Design the side wall of a see-through pickup box in a coffee kiosk; the same piece serves left and right. It stops a customer's hand from reaching the robot behind.

Measure from the shelf's top face and, going inward, from the inner face of the door's skin.

- The wall stands on the shelf, against the side of a plastic tray 24 mm high. M4 threads in the tray lie 15 mm up, at 38 and 102 mm.
- A 12 mm sensor passes through at 68 mm, also 15 mm up.
- In front, the shelf's upright ends at 25 mm, with a 4 mm radius at its foot.
- Behind, a sliding door's face runs at 116 mm. It mustn't rub, and no finger may pass.
- The roof's underside is at 210 mm and joins the wall permanently.

A hand may push the top sideways with 100 N; the roof shares this between both walls. Steam and wiping. 400 a year.

The wall must be clear, and it must bond to the roof, so it is acrylic, laser-cut, annealed and then joined with solvent cement. The laser leaves stress in the edges, and the cement would craze them; two hours at 80 °C and slow cooling relieve it.

Thickness is set at the row of holes. Each wall takes 50 N at the top, 195 mm above the screws: 9,750 N mm. The wall is 90.1 mm wide, but two 4.5 mm holes and one of 12.5 mm leave 68.6 mm. At 5 mm thick that is 9,750 / 286 = 34 MPa, about half of what acrylic stands for a moment, before the peaks at the holes' edges. A 3 mm sheet would see 95 MPa and break.

The rear edge ends at 115.6 mm, which leaves the sliding door 0.4 mm. The front edge starts at 25.5 mm, and its lower corner is cut off by 5 mm to clear the shelf's bend.

All holes go straight through and nothing is countersunk, so the same piece fits either side.

The part in CadQuery (millimetres):

```python
"""Hood wall. x inward, y up from the shelf."""

import cadquery as cq

GLASS_T = 5
TAPE_T = 1
GLASS_BACK = -TAPE_T - GLASS_T
RAIL_T = 15
SHELF_T = 4
SHELF_Y = -24
HOOD_T = 5
HOOD_Y = 186
INNER_BACK = 116
INNER_PLAY = 0.4
CLEAR = {2.5: 2.9, 3: 3.4, 4: 4.5, 5: 5.5, 6: 6.6, 8: 9}
SENSOR_CLEAR = 12.5

SHELF_BACK, SHELF_CUP = GLASS_BACK - RAIL_T, -68
SENSOR_H = 15
WALL_SCREWS = (38, 102)
INNER_SLOT = (INNER_BACK - INNER_PLAY, INNER_BACK + HOOD_T + INNER_PLAY)
HOOD_FRONT = SHELF_T + 0.5 - SHELF_BACK

high = HOOD_Y - SHELF_Y
result = (
    cq.Workplane("XY")
    .polyline([(HOOD_FRONT + 5, 0), (INNER_SLOT[0], 0), (INNER_SLOT[0], high), (HOOD_FRONT, high), (HOOD_FRONT, 5)])
    .close()
    .extrude(HOOD_T)
    .faces(">Z")
    .workplane(origin=(0, 0, 0))
    .pushPoints([(x, SENSOR_H) for x in WALL_SCREWS])
    .hole(CLEAR[4])
    .faces(">Z")
    .workplane(origin=(0, 0, 0))
    .pushPoints([(-SHELF_CUP, SENSOR_H)])
    .hole(SENSOR_CLEAR)
)
```
